A wall-hung pump needs its right flank closed over a live circuit board and a motor drive, by a panel that service staff can remove. Datum: mounting plane z = 0, head's front face y = 0; mm.

- It lies on frame parts whose outer faces are all at x 51.5. M3 threads there at (y, z): (-10, 6.5), (-10, 61), (92.5, 72), (123, 7.5).
- The frame's front edge is y -16.5. The liquid head starts at z 68.5 and ends at y 101.
- A separate rear cover rests on this panel. The cover's inner surface runs at z 74 from y 101.3 to 127, slopes at 45° to y 147.5, z 53.5, then drops to the floor. Its M3 screws enter at x 46.3: at y 106 from above, and at z 10 from the rear.
- Outward room, screw heads included: 5.
- Only handling loads; solvent drips.
- 1,500 a year.

With no working load, 1 mm 304 is enough, and with 2.4 high screw heads it stands out 3.4 of the 5 allowed. The blank is laser-cut and needs three bends.

The rear cover must have something to rest on and screw into. Three lips, 11 wide, fold inward along its top, slope and rear. After the bend they offer 9 of flat width, enough for a self-clinching M3 nut 6.3 across, centred 6.2 from the panel's outer face. Thread in a 1 mm lip would hold only two turns.

Each lip stops 1.33 short of the sharp corner with its neighbour, so the three can be bent without colliding. In front of the cover the panel rises to z 76, overlapping the liquid head by 7.5 and reaching the thread at z 72. The lower edge is 0.5 above the mounting plane, so the panel never carries the pump. Four 3.4 clearance holes take the M3 screws.

CAD program (build123d, mm):

```python
"""Right panel."""

import math
from build123d import *

X, Y, Z = Vector(1, 0, 0), Vector(0, 1, 0), Vector(0, 0, 1)
CLEAR = {2: 2.2, 2.5: 2.9, 3: 3.4, 4: 4.3, 5: 5.3}
HEAD_L = 101
COVER_T = 1
FLANGE_Y = -16.5
PANEL_Z0, PANEL_Z1, PANEL_STEP = 0.5, 76, 99
PANEL_SCREWS = FRONT_LOW, FRONT_HIGH, REAR_HIGH, REAR_LOW = [(-10, 6.5), (-10, 61), (92.5, 72), (123, 7.5)]
HOOD_Z, HOOD_Y, HOOD_SLOPE = 74, 147.5, 20.5  # the panels' flanges, on which the rear cover lies
LIP_W, LIP_SCREW, HOOD_TOP_SCREW, HOOD_REAR_SCREW = 11, 6.2, 106, 10
CLINCH_D = 4.2


def at(x, y, z, way=Z):
    """The place of a piece whose own z points along way."""
    return Plane((x, y, z), x_dir=Z.cross(way) * math.copysign(1, way.X) if way.X else X, z_dir=way).location


def patch(u0, u1, v0, v1, r=0, mode=Mode.ADD):
    """A rectangle by its edges."""
    with Locations(((u0 + u1) / 2, (v0 + v1) / 2)):
        if r:
            RectangleRounded(abs(u1 - u0), abs(v1 - v0), r, mode=mode)
        else:
            Rectangle(abs(u1 - u0), abs(v1 - v0), mode=mode)


def outline(*corners):
    """A face through corners (u, v) or (u, v, radius)."""
    with BuildSketch(mode=Mode.PRIVATE) as face:
        Polygon(*[c[:2] for c in corners], align=None)
        for u, v, r in (c for c in corners if len(c) == 3):
            fillet(face.vertices().sort_by_distance((u, v))[0], r)
    return face.face() if face.face().normal_at().Z > 0 else -face.face()


def rod(d, z0, z1, place=Location(), mode=Mode.ADD):
    with Locations(place * Pos(0, 0, (z0 + z1) / 2)):
        Cylinder(d / 2, abs(z1 - z0), mode=mode)


def flange(start, end, out, up, t, height):
    """A square bend and its leg. start and end lie on the sharp outer corner; the sheet runs toward out, the leg toward up."""
    with BuildSketch(Plane(start, x_dir=out, z_dir=out.cross(up)), mode=Mode.PRIVATE) as section:
        with Locations((-2 * t, 2 * t)):
            Circle(2 * t)
            Circle(t, mode=Mode.SUBTRACT)
        patch(-2 * t, 0, 0, 2 * t, mode=Mode.INTERSECT)
        if height > 2 * t:
            patch(-t, 0, 2 * t, height)
    run = Vector(end) - Vector(start)
    extrude(section.sketch, run.length, dir=run.normalized())


def side_panel():
    """The left-hand blank: outer face on x = 0, three lips folded inward under the rear cover."""
    t, bend = COVER_T, 2 * COVER_T
    top, rear = Vector(0, HOOD_Y - HOOD_SLOPE, HOOD_Z), Vector(0, HOOD_Y, HOOD_Z - HOOD_SLOPE)
    down, mitre = (rear - top).normalized(), bend * math.tan(math.pi / 8)
    gap = mitre + t / 2
    with BuildPart() as panel:
        with BuildSketch(Plane.YZ):
            add(outline((FLANGE_Y, PANEL_Z0, 1), (HOOD_Y - bend, PANEL_Z0, 1), (HOOD_Y - bend, rear.Z - mitre), (top.Y - mitre, HOOD_Z - bend),
                        (PANEL_STEP, HOOD_Z - bend, 0.5), (PANEL_STEP, PANEL_Z1, 0.5), (FLANGE_Y, PANEL_Z1, 1)))
            with Locations(*PANEL_SCREWS):
                Circle(CLEAR[3] / 2, mode=Mode.SUBTRACT)
        extrude(amount=t)
        flange((0, HEAD_L + 0.3, HOOD_Z), top - Y * gap, Z, X, t, LIP_W)
        flange(top + down * gap, rear - down * gap, (Y + Z).normalized(), X, t, LIP_W)
        flange(rear - Z * gap, (0, HOOD_Y, 4.5), Y, X, t, LIP_W)
        rod(CLINCH_D, -t, 0, at(LIP_SCREW, HOOD_TOP_SCREW, HOOD_Z), Mode.SUBTRACT)
        rod(CLINCH_D, -t, 0, at(LIP_SCREW, HOOD_Y, HOOD_REAR_SCREW, Y), Mode.SUBTRACT)
    return panel.part


blank = side_panel()
with BuildPart() as panel:
    mirror(blank, Plane.YZ)

result = panel.part
```
